A digit of a powered hand turns on this pin, which also takes the drive's torque from a slip clutch into the digit's right cheek. All positions run from the middle of the drive. Two clutch cones with 4.5 mm hexagon bores fill 0.25 to 2.05 mm on each side, and the right one needs a shoulder to push against. Plain bushes of 6 mm bore stand from 3 to 6 mm on each side. The right cheek spans 6.05 to 7.55 mm, with a recess outside it 9 mm across and 0.7 to 1 mm deep, out of which the pin may stand 0.2 mm. On the left, a sleeve with a 4 mm bore slides over the pin's end and is drawn in by an M2 screw, its floor at 7 mm; keep 0.5 mm free there for setting and wear. The sleeve presses the left cone through two disc springs of 4.2 mm bore, which also sit on the pin. The clutch passes 2.5 N m at most under 420 N of spring force. The pin goes in from the right. Annual need: 450.

Because it enters from the right, the pin steps down toward its left end. First comes a head of 8.6 x 0.8 mm in the recess, then a 6.5 mm hexagon, 1.5 mm long, bonded in the cheek. A 5.97 mm journal runs in the right bush, and its end at 2.05 mm is the shoulder for the cone.

Next is a 4.5 mm hexagon for both cones. The full 2.5 N m leaves it at the shoulder, where the shear is 2,500 / (0.188 x 4.47³) = 149 MPa. It stops at 1.55 mm, short of the left cone's face, so that the springs can follow the cone inward.

The last step is a 3.97 mm pin for the sleeve. It ends at 6.5 mm, which leaves the 0.5 mm, and is tapped M2. There 420 N makes 420 / 2.07 = 203 MPa in the screw.

It is turned and milled on the bar from stainless 420, which can be hardened; the journal is hardened and ground to run in the bush.

The model, in build123d:

```python
"""Axle, with its left end up: z = 0 is the underside of its head, and the middle of the drive is at z = 7.55."""

from build123d import *

CONE_X = 2.05
CONE_AF = 4.5
CLUTCH_ADJUST = 0.5
CONE_KEY = CONE_X - CLUTCH_ADJUST
PIN_D, PRESSER_OUT, PRESSER_FLOOR = 4, 1.3, 1.85  # the clutch sleeve slides on the axle's end, and is the left journal: its bore, how far it stands out of a finger's cheek, its floor
NOSE_D = 8
NOSE_PITCH = 0.5
AXLE_D, AXLE_FIT, AXLE_HEAD, AXLE_HEAD_T = 6, 0.03, 8.6, 0.8  # round and ground where it runs
KEY_AF, HEX_PLAY = 6.5, 0.03  # this hexagon is bonded in the right cheek
BUSH_T = 0.5
BLOCK_W = 11
LEAD_IN = 0.3
KNUCKLE_W = BLOCK_W + 2 * BUSH_T
LITTLE_BORE, LITTLE_PLAY = 7.5, 0.07  # the large hexagon is milled on a round of this diameter, less the play
FORK_PLAY = 0.05
CHEEK_T = 1.5
FORK_IN = KNUCKLE_W / 2 + FORK_PLAY
FORK_OUT = FORK_IN + CHEEK_T
PITCH = {1.6: 0.35, 2: 0.4, 2.5: 0.45, 3: 0.5, 4: 0.7, NOSE_D: NOSE_PITCH}
UP = (Align.CENTER, Align.CENTER, Align.MIN)
Z = Vector(0, 0, 1)


def hole(at, way, d, depth, mouth=0.0, point=False):
    """Cuts a hole from at along way; mouth is the diameter of its 90 degree lead-in or countersink."""
    with Locations(Plane(at, z_dir=way)):
        Cylinder(d / 2, depth, align=UP, mode=Mode.SUBTRACT)
        if mouth:
            Cone(mouth / 2, d / 2, (mouth - d) / 2, align=UP, mode=Mode.SUBTRACT)
        if point:
            with Locations((0, 0, depth)):
                Cone(d / 2, 0, 0.18 * d, align=UP, mode=Mode.SUBTRACT)


def tapped(at, way, d, depth):
    """A blind thread, drilled two pitches deeper."""
    hole(at, way, d - PITCH[d], depth + 2 * PITCH[d], point=True)
    hole(at, way, d, depth)


def turned(*profile):
    """Revolves (radius, z) points about z."""
    with BuildSketch(Plane.XZ) as half:
        Polygon(*profile, align=None)
    revolve(half.sketch, Axis.Z)


def hexagon(flats):
    with BuildSketch() as section:
        RegularPolygon(flats / 2, 6, major_radius=False)
    return section.sketch


PRESSER_TOP = FORK_OUT + PRESSER_OUT
FINGER_AXLE = FORK_OUT
AXLE_THREAD, AXLE_TIP = 4.4, PRESSER_TOP - PRESSER_FLOOR - CLUTCH_ADJUST  # depth of its thread, and its tip from the middle of the drive
AXLE_R, PIN_END_R, SHANK_R = (AXLE_D - AXLE_FIT) / 2, (PIN_D - AXLE_FIT) / 2, (LITTLE_BORE - LITTLE_PLAY) / 2


def axle_profile(middle, stock=0.0):
    """An axle's blank, (radius, z) from its tip to its head."""
    tip, key, shoulder, start, corner = middle + AXLE_TIP, middle + CONE_KEY, middle - CONE_X, middle - FORK_IN, CONE_AF / 2 + LEAD_IN
    return [(PIN_END_R - LEAD_IN, tip), (PIN_END_R, tip - LEAD_IN), (PIN_END_R, key), (corner - LEAD_IN, key), (corner, key - LEAD_IN), (corner, shoulder),
            (AXLE_R - 0.2, shoulder), (AXLE_R + stock, shoulder - 0.2 - stock), (AXLE_R + stock, start),
            (SHANK_R - LEAD_IN, start), (SHANK_R, start - LEAD_IN), (SHANK_R, 0), (AXLE_HEAD / 2, 0), (AXLE_HEAD / 2, -AXLE_HEAD_T)]


def axle_hexagons(middle, cheeks):
    """Across flats, z from, to."""
    start = middle - FORK_IN
    return (CONE_AF - HEX_PLAY, middle - CONE_X, middle + CONE_KEY), (KEY_AF - HEX_PLAY, max(start - cheeks * CHEEK_T, 0), start)


middle = FINGER_AXLE
cheeks = 1

profile = axle_profile(middle)
with BuildPart() as pin:
    turned((0, profile[0][1]), *profile, (0, -AXLE_HEAD_T))
    for flats, z0, z1 in axle_hexagons(middle, cheeks):
        with BuildSketch(Plane.XY.offset(z0)):
            Circle(AXLE_HEAD)
            add(hexagon(flats), mode=Mode.SUBTRACT)
        extrude(amount=z1 - z0, mode=Mode.SUBTRACT)
    tapped((0, 0, profile[0][1]), -Z, 2, AXLE_THREAD)

result = pin.part
```
